Background: the lid closes the filling mouth of a granule hopper on a spreading drone. It is opened by hand at every refill, and keeps rain and hose water out.

Datum: the hinge line at mid-width, x toward the catch.

1. Hopper neck: x = 16 to 330, 200 mm to each side, corners cut; its flat rim is 16 mm above the hinge line. Its mouth: x = 33 to 313, 183 mm to each side.
2. Hinge posts: two, 14 mm wide, centred 90 mm to each side, each with a 4 mm pin 22 mm long.
3. Catch: a sprung hook, 46 mm wide, holds down at x = 334 to 336, 17.5 mm above the hinge line. Its face slopes 16°, lower toward the hopper. It swings on a pin at x = 340.5, 4.5 mm below the hinge line.
4. Seal: an 8 mm foam strip, glued inside the lid, that presses on the neck's rim, to be squeezed to about 5.5 mm.
5. Opens by 110°.
6. Sun, fertiliser dust, a hand leaning on it.
7. 3,000 a year.

Sun and weather decide the material: ASA, moulded with a 2.5 mm wall and 3° of draft for a textured face.

The lid is a shallow tray turned over, 328 × 414 mm and 24 mm high, or 45 mm in its middle. Its skirt stands about 4 mm clear of the neck all round. The inside of the roof lies 21.5 mm above the hinge line, which leaves 5.5 mm over the rim for the foam.

A flat roof of this size would give under a hand. I raise its middle by 21 mm with flanks 35° off upright, and these walls stiffen the roof. A middle sunk by as much would be as stiff, but it would hold about 0.7 litres of rain or hose water, 0.7 kg that the drone would carry until the lid is next opened. From the raised one the water runs off.

Hinge and catch need no extra pieces. Four cheeks, 3.4 mm thick, stand 0.3 mm off the hinge posts, with 4.3 mm holes for the pins. A lip at the front carries the same 16° slope as the hook, so a pull on the lid can't push the hook off.

The model, in CadQuery:

```python
"""Lid. The hinge line lies at x = -110, z = 0, with z up; LID_Z is that line's height on the drone."""

import math
import cadquery as cq

SIDES = (-1, 1)


def sin(degrees):
    return math.sin(math.radians(degrees))


def cos(degrees):
    return math.cos(math.radians(degrees))


def tan(degrees):
    return math.tan(math.radians(degrees))


def both_sides(half):
    """An outline that is symmetric about x, from its left half."""
    return list(half) + [(x, -y) for x, y in half[::-1] if y]


def octagon(rear, front, half, front_corner, rear_corner):
    """A plan with cut corners; a corner is given as |x| + |y| along it."""
    return both_sides([(front, front_corner - front), (front_corner - half, half), (half - rear_corner, half), (rear, rear_corner + rear)])


def bounded(faces):
    """The convex solid behind faces, each a point and its outward normal."""
    solid = cq.Workplane("XY").box(1000, 1000, 1000)
    for at, normal in faces:
        behind = cq.Workplane(cq.Plane(origin=at, normal=normal)).rect(4000, 4000).extrude(-4000)
        solid = solid.intersect(behind)
    return solid


def pebble(faces, radius, wall=0):
    """A convex solid with all its edges rounded; with a wall, the room inside it."""
    core = bounded([(at - normal.normalized() * radius, normal) for at, normal in faces])
    skin = core.solids().shell(radius - wall).solids().val().outerShell()
    return cq.Workplane(obj=cq.Solid.makeSolid(skin))


def flanks(points, z=0, lean=0):
    """The faces that stand on an anticlockwise outline at height z, leaning in by an angle as they go up."""
    faces = []
    for a, b in zip(points, points[1:] + points[:1]):
        start, end = cq.Vector(a[0], a[1], z), cq.Vector(b[0], b[1], z)
        inward = cq.Vector(a[1] - b[1], b[0] - a[0], 0).normalized()
        faces.append((start, (end - start).cross(inward * sin(lean) + cq.Vector(0, 0, cos(lean)))))
    return faces


def lid_at(z):
    return [(cq.Vector(0, 0, z), cq.Vector(0, 0, 1))]


def floor_at(z):
    return [(cq.Vector(0, 0, z), cq.Vector(0, 0, -1))]


NECK = octagon(-94, 220, 200, 365, 243)  # rear, front, half width, front corner, rear corner
LID_Z, LID_HEIGHT, LID_WALL, LID_EDGE = 830, 24, 2.5, 5
LID = octagon(-101, 227, 207, 375, 253)
LID_SKIRT = 13
LID_CROWN, LID_CROWN_RISE, LID_CROWN_SLOPE = octagon(-12, 146, 128, 242, 108), 21, 35  # the raised middle, which stiffens the roof and sheds water
DRAFT = 3  # of the textured covers


def lid_body(wall=0):
    """The lid as a lump, its rim on z = 0; with the wall, the room inside it."""
    top = pebble(flanks(LID, 0, DRAFT) + flanks(LID, LID_SKIRT - 1, 45) + lid_at(LID_HEIGHT) + floor_at(-30), LID_EDGE, wall)
    crown = pebble(flanks(LID_CROWN, LID_HEIGHT, LID_CROWN_SLOPE) + lid_at(LID_HEIGHT + LID_CROWN_RISE) + floor_at(0), LID_EDGE, wall)
    foot = pebble(flanks(LID_CROWN, LID_HEIGHT + 3, 65) + lid_at(LID_HEIGHT + 10) + floor_at(0), LID_EDGE, wall)
    return top.union(crown).union(foot)


TONGUE_HALF = 23
CATCH_HOOK = 22
CATCH_BARB = -7
CATCH_BACK = -10.5
LID_CATCH = (NECK[0][0] - CATCH_BACK, 0, 825.5)
KEEPER_X = -4.3
CATCH_UNDERCUT = 16


def hook(x, above=0):
    """A point of the face on which a catch holds. The face is square to the line from the pin, so that no pull opens it."""
    return x, CATCH_HOOK + above + (x - (CATCH_BARB + KEEPER_X) / 2) * tan(CATCH_UNDERCUT)


LID_AXIS = (-110, LID_Z)
LID_HINGES = (-90, 90)  # y
HINGE_HALF = 7
HINGE_CHEEK = 3.4
HINGE_PIN = 4
HINGE_R = 5

axis = LID_AXIS[0]
cheek = (
    cq.Workplane("XZ")
    .polyline([(axis, 0), (LID[3][0] + 1.5, 0), (LID[3][0] + 1.5, 9), (axis - 1.5, HINGE_R - 0.3)])
    .close()
    .extrude(HINGE_CHEEK, both=True)
    .union(cq.Workplane("XZ", origin=(axis, 0, 0)).circle(HINGE_R).extrude(HINGE_CHEEK, both=True))
)
cheek_sides = (
    cq.Workplane("YZ", origin=(axis - 10, 0, 0))
    .polyline([(side * (HINGE_CHEEK / 2 - abs(z) * tan(1)), z) for side in SIDES for z in (-10, 0, 10)[::side]])
    .close()
    .extrude(30)
)
cheek = cheek.intersect(cheek_sides)

# the catch hooks over it
lip = (
    cq.Workplane("XZ")
    .polyline([hook(CATCH_BARB - 3, -0.2), hook(KEEPER_X, -0.2), (KEEPER_X + 0.1, CATCH_HOOK - 7), (KEEPER_X - 1, CATCH_HOOK - 6)])
    .close()
    .extrude(40, both=True)
    .edges(">Z")
    .fillet(0.5)
)
narrowing = 2 * 20 * tan(DRAFT)
lip_ends = (
    cq.Workplane("XY", origin=(-10, 0, 10))
    .rect(20, 2 * (TONGUE_HALF + 2))
    .workplane(offset=20)
    .rect(20 - narrowing, 2 * (TONGUE_HALF + 2) - narrowing)
    .loft(ruled=True)
)
lip = lip.intersect(lip_ends).translate((LID_CATCH[0], LID_CATCH[1], LID_CATCH[2] - LID_Z))

lid = (
    lid_body()
    .union(lip)
    .cut(lid_body(LID_WALL))
    .intersect(cq.Workplane("XY").box(1000, 1000, 100, centered=(True, True, False)))
)
for y in LID_HINGES:
    for side in SIDES:
        lid = lid.union(cheek.translate((0, y + side * (HINGE_HALF + 0.3 + HINGE_CHEEK / 2), 0)))
pin_hole = cq.Workplane("XZ", origin=(axis, 0, 0)).circle((HINGE_PIN + 0.3) / 2).extrude(200, both=True)
lid = lid.cut(pin_hole)

result = lid
```
